A cold block is filled with 99 g of water gel through one port, which this part then closes for life.

- Port, in PP: 7.0 mm bore, 2.4 mm long, with a 0.5 mm × 45° chamfer at its outer mouth. The neck round it is 9.4 mm across at the outer face and can be gripped.
- The gel stands in the port when the part goes in, so the bore is wet.
- Outside, a floor lies 3.5 mm from the port's outer face. The port may move up to 2.4 mm towards it as the gel freezes.
- Inside, nothing may stand beyond the bore's inner end.
- Pressure 0.07 bar; −20 to 25 °C; no leak after some 500 freezes.
- 30,000 a year.

Pressure hardly loads this part: 0.007 MPa on a 7 mm bore is 0.3 N. The seal is the task, in a wet hole and in a plastic that glues badly. A round plug of the same PP can be spun, so that it melts its own seat.

A 45° cone, 6.8 mm across at its tip, centres it in the port's chamfer. Behind the cone comes a 7.7 mm band, 0.35 mm a side larger than the bore, which melts over 1.2 mm of travel. The flash needs room: 0.35 mm × 1.2 mm melts, 0.42 mm² in section. With a pilot that ran on to the bore's inner end, the gaps round the plug would take only 0.08 mm². The rest, some 8 mm³, would come out past that end, where nothing may stand, or hold the flange off the neck. So the body ends at the cone, which leaves 23 mm³ within the bore for 10 mm³ of flash. The core is 1.8 mm deep, to keep the end 0.9 mm thick. Test needed, to see that the flash stays in the bore: under the flange, the chamfer has room for only 0.3 mm³.

The 9.4 mm flange stops on the neck. At 0.9 mm thick it still clears the floor by 0.2 mm if the port moves the full 2.4 mm. The body above it is 1.8 mm long and ends 0.6 mm short of the bore's inner end.

It is injection moulded as a cup, cored from the flange side to keep the walls thin. A cross of 0.8 mm bars takes the spin driver.

CAD program (build123d, mm):

```python
"""Fill plug. A flanged cup with a lead-in cone, a weld band and a cross for the spin driver; z = 0 is the face that stops on the port"""

from build123d import *

LEAST_DRAFT = 0.5
SHEAR, WELD_TRAVEL, WELD_PLAY = 0.35, 1.2, 0.1
PORT_D = 7
PORT_MOUTH = 0.5
PLUG_D, PLUG_T, DOG_T = 9.4, 0.9, 0.8

# The body ends at the cone's tip: the bore beyond it takes the flash
tip, band, cone_top = PORT_D / 2 - WELD_PLAY, PORT_D / 2 + SHEAR, WELD_TRAVEL + PORT_MOUTH + WELD_PLAY
with BuildPart() as plug:
    with BuildSketch(Plane.XZ):
        Polygon((0, -PLUG_T), (PLUG_D / 2, -PLUG_T), (PLUG_D / 2, 0), (band, 0), (band, cone_top - band + tip), (tip, cone_top),
                (0, cone_top), align=None)
    revolve()
    with BuildSketch(Plane.XY.offset(-PLUG_T)):
        Circle(tip - PLUG_T)
        with PolarLocations(0, 2, angular_range=180):
            Rectangle(PORT_D, DOG_T, mode=Mode.SUBTRACT)
    extrude(amount=cone_top, taper=LEAST_DRAFT, mode=Mode.SUBTRACT)  # leaves the end as thick as the flange

result = plug.part
```
